We need 200 a year of the hard back and nail end of a robot's thumb, over a metal tip frame whose pad side is rubber up to y = 1.5 mm. Counted from the tip joint's axis (z to the thumb's end, y to the back), the frame's plate ends at z = 39, tapers from 14.2 to 10 mm in width, is 3 mm thick and has its back at y = -3.6, with a 2.4 mm screw hole at x = -1, z = 28, entered from the pad side and sunk to leave 1 mm under the head, and a 2.2 mm hole at x = -1, z = 34; a block on it rises to y = 5.8 up to z = 12. The tip turns 100° past fork cheeks that reach 9.5 mm from the axis, may be 22 mm wide and 55 mm long, and meets tables and shelves with its end. It bends towards the pad; with it straight, the shell of the thumb's first segment ends at z = -0.3.

The end of a thumb gets the hardest knocks, so the shell closes over the frame's end and is held deep inside. Its wall is 1.2 mm, and 2.6 mm at the very end. A boss at z = 28 stands on the frame's plate and takes a thread-forming 2.2 mm screw from the pad side; a 2 mm peg at z = 34 keeps the shell from turning.

That boss is long and slim, because the plate lies far below the back. A rib, 1.2 mm thick, ties it to the wall and puts a foot on the frame's block at y = 5.8, so a blow on the back goes into metal there as well.

Round the joint the shell is cut to a 9.8 mm radius, 0.3 mm clear of the fork's cheeks. It is 20 mm wide and reaches 48.6 mm from the axis. I have it sintered in PA12 and painted, which needs no mould for 200 a year. A fine groove follows the joint.

The part in CadQuery (millimetres):

```python
"""Thumb tip shell."""

import math
import cadquery as cq

TIP_L = 48
FORK_R = 7.5
LEAD = 0.3  # lead-in of the peg
PLATE_BACK = 3.6
BLOCK_BACK = 5.8
TIP_BLOCK = 12
FIX_X = -1
TIP_SCREW = 28
TIP_PEG = 34
PEG_D = 2
BOSS_D = 4.6
SEAM = 1.5
SHELL_WALL = 1.2
SKIN_N = 3.2
LINE_W = 0.5
LINE_DEPTH = 0.3
THUMB_CHEEK, THUMB_COLLAR = 2, 12.2  # the thumb's cheeks reach so much further than a finger's; radius of the seams round its joints
THUMB_END = [(0, 10, 9.8, 10.8), (12, 10, 9.8, 10.2), (21, 9.9, 9.7, 9.1), (29, 9.6, 9.4, 7.9), (37, 9, 8.6, 6.5), (42, 8.2, 6.9, 5.4), (46, 6.9, 3.8, 4.3), (48, 5.2, 0.9, 3.2), (48.6, 3.5, -0.4, 2.4)]
GAP = 0.3


def rod(d, start, end, z):
    """A cylinder along y, on the line of the fixings."""
    return cq.Workplane("ZX", origin=(FIX_X, start, z)).circle(d / 2).extrude(end - start)


def section(z, half, front, back, mid, count):
    """The outline at height z: two superellipse halves that meet at y = mid."""
    edges = []
    for way, high in ((1, -front - mid), (-1, back - mid)):
        fine = []
        for k in range(401):
            t = k * math.pi / 400
            u = way * math.copysign(abs(math.cos(t)) ** (2 / SKIN_N), math.cos(t))
            rise = abs(math.sin(t)) ** (2 / SKIN_N) * (0 < k < 400)
            fine.append(cq.Vector(half * u, mid + high * rise, z))
        run = [0]
        for a, b in zip(fine, fine[1:]):
            run.append(run[-1] + (b - a).Length)
        points, i = [fine[0]], 0
        for k in range(1, count):
            s = run[-1] * k / count
            while run[i + 1] <= s:
                i += 1
            points.append(fine[i] + (fine[i + 1] - fine[i]) * ((s - run[i]) / (run[i + 1] - run[i])))
        points.append(fine[-1])
        ways = [cq.Vector(0, -w * way * run[-1] / count, 0) for w in (1, -1)]
        edges.append(cq.Edge.makeSpline(points, tangents=ways, parameters=list(range(count + 1)), scale=False))
    return cq.Wire.assembleEdges(edges)


def even(rows, count):
    """Rows at even steps, on curves that pass through the given ones without overshoot."""
    steps = [math.hypot(b[0] - a[0], max(abs(v - u) for u, v in zip(a[1:4], b[1:4]))) for a, b in zip(rows, rows[1:])]
    rates = [[(v - u) / h for u, v in zip(a, b)] for a, b, h in zip(rows, rows[1:], steps)]
    slopes = [rates[0], *([2 * p * q / (p + q) if p * q > 0 else 0 for p, q in zip(a, b)] for a, b in zip(rates, rates[1:])), rates[-1]]
    out = []
    for i in range(count):
        s, k = i * sum(steps) / (count - 1), 0
        while k < len(steps) - 1 and s > steps[k]:
            s, k = s - steps[k], k + 1
        t, h = s / steps[k], steps[k]
        out.append([(1 + 2 * t) * (1 - t) ** 2 * a + t * (1 - t) ** 2 * h * p + t * t * (3 - 2 * t) * b + t * t * (t - 1) * h * q for a, b, p, q in zip(rows[k], rows[k + 1], slopes[k], slopes[k + 1])])
    return out


def digit_skin(rows, wall=0.0):
    """The solid inside the skin, or inside a wall of that thickness."""
    count = 2 * len(rows)
    rows = even([r for r in rows if not wall or r[0] <= TIP_L - 2], count)
    near = [(rows[max(k - 1, 0)], rows[min(k + 1, count - 1)]) for k in range(count)]
    rows = [(r[0], *(r[i] - wall * math.hypot(1, (b[i] - a[i]) / (b[0] - a[0])) for i in (1, 2, 3))) for r, (a, b) in zip(rows, near)]
    return cq.Workplane(obj=cq.Solid.makeLoft([section(*r, SEAM - 0.2, 12) for r in rows]))


def back_shell(rows, start, end, screw, peg, hood):
    """hood: the radius round the tip joint that the shell leaves free."""
    seat = -PLATE_BACK
    # ties a tip's boss to the wall, and bears on the frame's block
    rib = (
        cq.Workplane("YZ", origin=(FIX_X, 0, 0))
        .polyline([(BLOCK_BACK, TIP_BLOCK - 2), (BLOCK_BACK, TIP_BLOCK + 1), (-1, screw - 6), (-1, screw), (15, screw), (15, TIP_BLOCK - 2)])
        .close()
        .extrude(0.6, both=True)
        .intersect(digit_skin(rows, SHELL_WALL / 2))
    )
    room = (
        cq.Workplane("XY", origin=(0, SEAM, start))
        .box(40, 20 - SEAM, end - start, centered=(True, False, False))
        .cut(cq.Workplane("YZ").circle(hood).extrude(30, both=True))
    )
    shell = digit_skin(rows).cut(digit_skin(rows, SHELL_WALL)).intersect(room)
    for z, d in ((screw, BOSS_D), (peg, PEG_D + 1.6)):
        depth = min(even(rows, 40), key=lambda r: abs(r[0] - z))[3]
        shell = shell.union(rod(d, seat, depth - 0.7, z))
    shell = shell.union(rib)
    shell = shell.union(rod(PEG_D, seat - 2, seat, peg).faces("<Y").chamfer(LEAD))
    return shell.cut(rod(1.7, seat, seat + 6.5, screw))  # pilot of a 2.2 mm thread-forming screw


def seam_lines(radius, under_skin):
    """What a fine groove takes out of a skin, along a circle round the joint seen from the side."""
    return (
        cq.Workplane("YZ")
        .circle(radius + LINE_W / 2)
        .circle(radius - LINE_W / 2)
        .extrude(60, both=True)
        .cut(under_skin)
    )


plain = back_shell(THUMB_END, GAP, TIP_L + 5, TIP_SCREW, TIP_PEG, FORK_R + THUMB_CHEEK + GAP)
result = plain.cut(seam_lines(THUMB_COLLAR, digit_skin(THUMB_END, LINE_DEPTH)))
```
